This frame carries everything in a 3 kg benchtop chiller, inside a U-shaped cover 190 mm long, 124.6 mm wide inside and with its roof 173.8 mm above the floor's underside; 1,000 are needed a year. From the floor's underside (z), the front wall's outer face (y) and the centreline (x), it holds a 119 mm square, 38 mm deep fan at z 61.5 (M4, 105 mm square), with a wire finger guard outside on the same screws; a cooling core at y 56 to 172 (M3 at x ±13.55, y 74 and 154); a deck (M3 at x ±34, z 131, front); and the cover (M3 each side at y 8.5 and 181.5, z 25 and 165). The front also takes a DE-9 socket (−52, 153) and a 9.3 × 11.6 sensor socket (52, 154). The rear takes 12.7 mm couplings (−48, 156 and 126.5), a 22 mm inlet with a 3 mm lug (40, 143) and a 19.2 × 13 switch (0, 143). Some 93 m³/h enters at the rear, with no 12 mm finger. Spills fall at x −59 to −32, y 180 to 188. The fan must come out sideways.

Floor and both end walls are one piece of 1.2 mm aluminium 5052-H32, light and easily bent. It is turret punched, which suits 255 equal vent holes, then given eight bends and powder coated.

The 6 mm vents stop a finger and leave 1.4 mm webs, more than the sheet thickness. Their 7,200 mm² passes the air at 3.6 m/s.

Flanges 13.5 mm deep stiffen the walls and take the cover's clinch nuts in 4.2 mm holes. The fan can move back before it meets the core, so it clears the front flange and slides out over a flat sill. The 12 mm skirts that stiffen the floor start only at y 56, out of its way.

Reliefs of 3.7 mm keep floor and flange bends from meeting at the corners. Three 6 mm holes drain the spill area.

CAD program (build123d, mm):

```python
"""Chassis; z = 0 is the table, and the floor's underside lies at z = 3, on the feet."""

from build123d import *

WIDTH, LENGTH, HEIGHT = 127, 190, 178
SHEET = 1.2
BEND_R = 1.2
RELIEF = 3.7
FOOT_H = 3
FLOOR = FOOT_H + SHEET
CHASSIS_W, WALL_TOP = WIDTH - 2 * SHEET - 0.6, HEIGHT - 2.6
FLANGE, SKIRT_H, SKIRT_Y, SILL_Y = 13.5, 12, (56, 172), (6.5, 48)  # the fan slides out sideways over the sill
DRAINS = [(x, 179) for x in (-52, -44, -36)]  # in the floor, across the front edge of the area where spills fall
SIDE_SCREWS = [(y, z) for y in (8.5, LENGTH - 8.5) for z in (28, 168)]
M3_CLEAR = 3.4
M4_CLEAR = 4.5
CLINCH_HOLE = 4.2
PANEL_PLAY = 0.3
VENT_D, VENT_PITCH, VENT_COUNT, VENT_Z = 6, (7.4, 6.4), (15, 17), 13
VENTS = [((i + k % 2 / 2 - (VENT_COUNT[0] - 0.5) / 2) * VENT_PITCH[0], VENT_Z + k * VENT_PITCH[1])
         for k in range(VENT_COUNT[1]) for i in range(VENT_COUNT[0])]
FAN_Z = 64.5
FAN_PITCH = 105
FAN_CUT, FAN_CUT_CORNER = 114, 20.5
FAN_SCREWS = [(i * FAN_PITCH / 2, FAN_Z + k * FAN_PITCH / 2) for i in (-1, 1) for k in (-1, 1)]
SERIAL = (-52, 156)
JACK_PITCH = 25
SERIAL_PLAY = 1.75  # rear-mount cut-out 20.5 x 11.4, which the plug's shell enters
JACK_SCREWS = [(SERIAL[0], SERIAL[1] + k * JACK_PITCH / 2) for k in (-1, 1)]
REMOTE, REMOTE_CUT = (52, 157), (9.3, 11.6)
COUPLINGS = [(-48, 159), (-48, 129.5)]
COUPLING_THREAD = 12.7
INLET = (40, 146)
INLET_THREAD = 22
INLET_KEY = 3
ROCKER = (0, 146)
ROCKER_CUT = (19.2, 13)
SINK_T = 7.5
MOUNT_X = 40
CORE_Y = 114
PLATE_T = 12
MODULE_T = 3.8
SINK_IN = PLATE_T / 2 + MODULE_T
CORE_SCREWS = [(i * (SINK_IN + SINK_T / 2), CORE_Y + y) for y in (-MOUNT_X, MOUNT_X) for i in (-1, 1)]
DECK_SCREWS = [(-34, 134), (34, 134)]
UP = (Align.CENTER, Align.CENTER, Align.MIN)
CUT = Mode.SUBTRACT


def discs(points, d, mode=Mode.ADD):
    with Locations(*points):
        Circle(d / 2, mode=mode)


def channel(width, height, radius=BEND_R):
    """Section of a sheet bent to a U, with its back on y = 0."""
    with BuildSketch() as section:
        with Locations((0, height)):
            RectangleRounded(width, 2 * height, radius + SHEET)
            RectangleRounded(width - 2 * SHEET, 2 * height - 2 * SHEET, radius, mode=CUT)
        Rectangle(width, 2 * height, mode=Mode.INTERSECT)
    return section.sketch


def d_shape(grow):
    """Outline of an upright DE-9 socket shell."""
    with BuildSketch() as shape:
        Trapezoid(17 + 2 * grow, 7.9 + 2 * grow, 80, rotation=-90)
        fillet(shape.vertices(), 2.2 + grow)
    return shape.sketch


def fan_opening():
    with BuildSketch() as opening:
        Rectangle(FAN_CUT, FAN_CUT)
        chamfer(opening.vertices(), FAN_CUT_CORNER)
    return opening.sketch


with BuildPart() as chassis:
    with BuildSketch(Plane.YZ), Locations((LENGTH / 2, FOOT_H)):
        add(channel(LENGTH, WALL_TOP - FOOT_H))
    extrude(amount=CHASSIS_W / 2 - RELIEF, both=True)
    with BuildSketch(Plane.XZ.offset(-SKIRT_Y[0])), Locations((0, FOOT_H)):  # skirts that stiffen the floor
        add(channel(CHASSIS_W, SKIRT_H))
    extrude(amount=SKIRT_Y[0] - SKIRT_Y[1])
    with Locations((0, sum(SILL_Y) / 2, FOOT_H)):
        Box(CHASSIS_W, SILL_Y[1] - SILL_Y[0], SHEET, align=UP)
    with BuildSketch(Plane.XY.offset(WALL_TOP)), Locations(Pos(0, 0), Pos(0, LENGTH) * Rot(0, 0, 180)):  # flanges for the cover
        add(channel(CHASSIS_W, FLANGE))
    extrude(amount=FOOT_H + RELIEF - WALL_TOP)
    with BuildSketch(Plane.YZ):
        discs(SIDE_SCREWS, CLINCH_HOLE)
    extrude(amount=WIDTH, both=True, mode=CUT)
    with BuildSketch():
        discs(CORE_SCREWS, M3_CLEAR)
        discs(DRAINS, VENT_D)
    extrude(amount=FLOOR, mode=CUT)
    with BuildSketch(Plane.XZ):  # fan wall
        with Locations((0, FAN_Z)):
            add(fan_opening())
        discs(FAN_SCREWS, M4_CLEAR)
        discs(DECK_SCREWS + JACK_SCREWS, M3_CLEAR)
        with Locations(SERIAL):
            add(d_shape(SERIAL_PLAY))
        with Locations(REMOTE):
            Rectangle(*REMOTE_CUT)
    extrude(amount=-SHEET, mode=CUT)
    with BuildSketch(Plane.XZ.offset(-LENGTH)):  # vent wall
        discs(COUPLINGS, COUPLING_THREAD + PANEL_PLAY)
        discs([INLET], INLET_THREAD + PANEL_PLAY)
        with Locations((INLET[0], INLET[1] + INLET_THREAD / 2)):
            Rectangle(INLET_KEY + PANEL_PLAY, INLET_KEY + PANEL_PLAY)
        with Locations(ROCKER):
            Rectangle(*ROCKER_CUT)
        discs(VENTS, VENT_D)
    extrude(amount=SHEET, mode=CUT)

result = chassis.part
```
